Cooled charge air in a truck's fuel cell engine, 160 g/s at an estimated 90 °C and 1.8 bar gauge, leaves a brazed aluminium intercooler core through this tank. Positions are up from the core's underside, back from its front and out from its end face, which is 106 mm high and 80 mm deep, with air passages 28 to 100 up and 8.5 to 64.5 back. A separate hose spigot, its shank 36 mm across and 7 mm long, enters from the front at 30 out and 53 up, with its shoulder level with the core's front; two fittings with M8 × 1 threads up to 8 mm long enter from the rear, level with the core's back, at 17 out and 83 up and at 33 out and 60 up. A 6 mm thick leg ends 22 up, centred 37 out, and holds this end of the cooler through 5 g road shocks; 300 tanks are needed a year.

The tank has to gather air from the whole core face, hold three fittings and be welded airtight to the core and its leg. I mill it from a 6061-T6 block, 57 × 80 × 84 mm: it is a plain box open on one side, needs no pattern at 300 a year, and the alloy welds to the core.

- The cavity is 72 mm high, as the passages are, and 62 mm wide. Apart from its 11 mm corners, the front wall hides only 0.5 mm of the first passage.
- It is 50 mm deep, because the 31 mm air bore reaches 45.5 mm out.
- Front and rear walls are 9 mm. The front one takes the spigot's 7.5 mm seat and leaves a 1.5 mm step behind it; the rear one gives the 8 mm threads their full length.
- Top and bottom walls are 6 mm, so the tank ends flush with the core's top and meets the leg at 22 mm.
- The back is 7 mm. Air pushes on it with 0.18 × 62 × 72 = 800 N.

A spigot in one piece with the tank would make the block 22 mm deeper, nearly all of it chips.

The part in CadQuery (millimetres):

```python
"""Outlet tank, drawn in engine position: the core's end face is at x = -15, its front at y = 356 and its underside at z = 122.
Out is toward -X, back toward +Y and up toward +Z."""

import cadquery as cq

DRY_X = -45
COOLED_Z = 175
COOLER_X, COOLER_Y, COOLER_Z = (-72, 160), (356, 436), (122, 228)
COOLER_PORTS, SWEEP_TAP = [(x, COOLER_Y[1], 138) for x in (25, 57)], (-32, COOLER_Y[1], 205)
BEARING_TAP = (-48, COOLER_Y[1], 182)  # 5 g/s of cooled air for the foil bearings and the rotor


def about(middle, size):
    return middle - size / 2, middle + size / 2


def inset(span, by):
    return span[0] + by, span[1] - by


def block(xs, ys, zs, r):
    """A block whose edges along X are rounded."""
    return (
        cq.Workplane("XY", origin=(min(xs), ys[0], zs[0]))
        .box(abs(xs[1] - xs[0]), ys[1] - ys[0], zs[1] - zs[0], centered=False)
        .edges("|X")
        .fillet(r)
    )


SPIGOT_SEAT, SPIGOT_SHANK, SPIGOT_BORE = 36, 7, 31
SPIGOT_DEPTH = 14  # of the passage behind it
TAP_D, TAPPED = 8, 12

AIR_FINS_LENGTH = 112
COOLER_LAND = 6
CORE_X = about(sum(port[0] for port in COOLER_PORTS) / 2, AIR_FINS_LENGTH)
AIR_PASSAGE_Z = (150, COOLER_Z[1] - COOLER_LAND)
TANK_Z, TANK_ROOM, TANK_ROOM_R = inset(AIR_PASSAGE_Z, -COOLER_LAND), (inset(COOLER_Y, 9), AIR_PASSAGE_Z), 11
RIM, FLOOR, BACK = CORE_X[0], COOLER_X[0] + 7, COOLER_X[0]

outlet = block((RIM, BACK), COOLER_Y, TANK_Z, 2).cut(block((RIM, FLOOR), *TANK_ROOM, TANK_ROOM_R))

# the spigot's seat is bored, with a step down to the passage
spigot_face = cq.Workplane("XZ", origin=(DRY_X, COOLER_Y[0], COOLED_Z))
outlet = outlet.cut(spigot_face.circle(SPIGOT_SEAT / 2).extrude(-(SPIGOT_SHANK + 0.5)))
outlet = outlet.cut(spigot_face.circle(SPIGOT_BORE / 2).extrude(-SPIGOT_DEPTH))

# the sweep and bearing taps open into the room
taps = (
    cq.Workplane("XZ", origin=(0, COOLER_Y[1], 0))
    .pushPoints([(x, z) for x, _, z in (SWEEP_TAP, BEARING_TAP)])
    .circle(TAP_D / 2)
    .extrude(TAPPED)
)
outlet = outlet.cut(taps)

result = outlet
```
